- Shuts a ball and its spring inside the inlet valve of a small oil pump, and lets the oil pass.
- Datum: the valve's seating edge, 3.5 mm across. The ball is 5 mm and opens downward, away from the edge.
- The ball may lift 1.5 mm and must then meet a stop.
- Spring: 3.9 mm outside, 0.3 mm wire. Its foot must stand 10.5 mm from the edge, and it needs guiding.
- Bore: 6 H7 in brass, open at the valve's end face, 13.5 mm from the edge. Nothing may project beyond that face.
- Oil flows down through the bore at every refill, ISO VG 32 to 220, from 5 °C.
- Forces are small: at most 20 mm² × 0.1 N/mm² = 2 N on the ball with a full vacuum below it. The valve is never opened again.
- One in each pump, 10,000 pumps a year.

Three jobs meet in one small piece: hold the spring, stop the ball and leave a way for the oil. I turn it from 4.5 mm square brass bar, so the oil passages come with the stock and need no drilling.

The bar's corners are turned to 6.03 mm and grip the 6 mm bore. Between the flats and the bore 8.2 mm² stay open, close to the 8.6 mm² ring round the ball, so the retainer hardly narrows the path for cold oil.

The head is 3 mm thick. Pressed in flush, it puts the spring's foot at 13.5 − 3 = 10.5 mm from the seating edge, with no gauge needed. Its leading corners are tapered to start straight.

A 3 mm stem stands inside the spring with 0.15 mm of play a side. It is 4.7 mm long: the closed ball's near side is 6.2 mm from the spring's foot, which leaves the 1.5 mm lift.

The part in build123d (millimetres):

```python
"""Valve retainer. Pressed in flush, it shuts ball and spring in the inlet valve.

Z = 0 is the spring's foot; Z points up, to the valve's seating edge at Z = 10.5.
"""

from math import sqrt
from build123d import *

BALL_D = 5
SEAT_D = 3.5
VALVE_BORE = 6
VALVE_LIFT = 1.5
VALVE_ROOM = 10.5  # from the spring's foot to the seat's edge
STEM_D = 3
RETAINER_W, RETAINER_T, RETAINER_GRIP = 4.5, 3, 0.03  # a square head: its corners grip the bore, and the oil passes its flats
BALL_OFF_SEAT = sqrt(BALL_D**2 - SEAT_D**2) / 2
STEM_L = VALVE_ROOM - BALL_OFF_SEAT - BALL_D / 2 - VALVE_LIFT
UP = (Align.CENTER, Align.CENTER, Align.MIN)
DOWN = (Align.CENTER, Align.CENTER, Align.MAX)


def profile(corners, plane=Plane.XZ):
    """A face through corners (u, v) or (u, v, corner radius)."""
    with BuildSketch() as sketch:
        with BuildLine():
            Polyline([c[:2] for c in corners], close=True)
        make_face()
        for c in corners:
            if len(c) == 3 and c[2]:
                fillet(sketch.vertices().sort_by_distance(c[:2])[0], c[2])
    face = sketch.face()
    return plane.from_local_coords(face if face.normal_at().Z > 0 else -face)


def valve_stem():
    """Carries the valve spring and ends the ball's lift."""
    with BuildPart() as stem:
        Cylinder(STEM_D / 2, STEM_L, align=UP)
        chamfer(stem.edges().sort_by(Axis.Z)[-1], 0.3)
    return stem.part


r = (VALVE_BORE + RETAINER_GRIP) / 2
with BuildPart() as retainer:
    revolve(profile([(0, 0), (r - 0.2, 0), (r, -0.5), (r, -RETAINER_T), (0, -RETAINER_T)]), Axis.Z)
    Box(RETAINER_W, RETAINER_W, RETAINER_T, align=DOWN, mode=Mode.INTERSECT)
    add(valve_stem())

result = retainer.part
```
